In a shoe stretcher, an M8 × 1.25 stainless rod screws through this part, which passes the rod's 350 N thrust into two hinged wooden halves and lets each swing 3.6°; a hand forcing the rod against its stop raises the thrust to about 2,100 N. Measured outward from the rod's axis on each side, the halves offer a recess 16 mm square and 6.5 mm deep, then a 6.9 mm hole as far as 12.5 mm, then a spring of 7 mm bore that ends at 19.5 mm against a washer 0.8 mm thick, held by an M3 × 6 screw. The yearly need is 30,000, and the shoes may be damp.

The thrust has to leave the thread sideways, into both halves, while they swing. A round body with a trunnion at each end does that, and it can be turned from bar and then cross-drilled and tapped. I use free-cutting steel, zinc-plated, which will not gall on the stainless rod.

The body is 14 mm across and 12 mm wide, which clears the recess and gives 11.5 to 14 mm of thread round the hole. The trunnions are 6 mm, loose in the 6.9 mm holes, and reach 19.5 mm from the axis to carry the springs. Forced, each takes 1,050 N about 3.5 mm from the body: 3.7 N·m on 21 mm³ is 173 MPa, which the steel bears. A 0.5 mm radius eases the root.

The M3 holes are 8.5 mm deep. They stop 11 mm from the axis, so the root, at 6 mm, stays solid.

The part in OpenSCAD (millimetres):

```openscad
// Pivot nut.

$fn = 96;

THREAD = 8;
NUT_D = 14;
NUT_W = 12;
TRUNNION_D = 6;
TRUNNION_ROOT = 0.5;
TRUNNION_END = 19.5;
SCREW_HOLE_DEPTH = 8.5;
EDGE = 0.5;
SCREW_D = 3;

eps = 0.01;

// Outline of one end as [radius, distance from the middle]
end_profile = [
    [NUT_D / 2, NUT_W / 2 - EDGE],
    [NUT_D / 2 - EDGE, NUT_W / 2],
    for (i = [0 : $fn / 4])
        let (a = 270 - i * 360 / $fn)
        [TRUNNION_D / 2 + TRUNNION_ROOT * (1 + cos(a)),
         NUT_W / 2 + TRUNNION_ROOT * (1 + sin(a))],
    [TRUNNION_D / 2, TRUNNION_END],
    [0, TRUNNION_END]
];

module body() {
    other_end = [
        for (i = [len(end_profile) - 1 : -1 : 0])
            [end_profile[i][0], -end_profile[i][1]]
    ];
    rotate([0, 90, 0])
        rotate_extrude()
            polygon(concat(other_end, end_profile));
}

module thread_hole() {
    cylinder(d = THREAD, h = 2 * NUT_D, center = true);
}

module screw_holes() {
    for (side = [1, -1])
        rotate([0, side * 90, 0])
            translate([0, 0, TRUNNION_END - SCREW_HOLE_DEPTH])
                cylinder(d = SCREW_D, h = SCREW_HOLE_DEPTH + eps);
}

module nut() {
    difference() {
        body();
        thread_hole();
        screw_holes();
    }
}

nut();
```
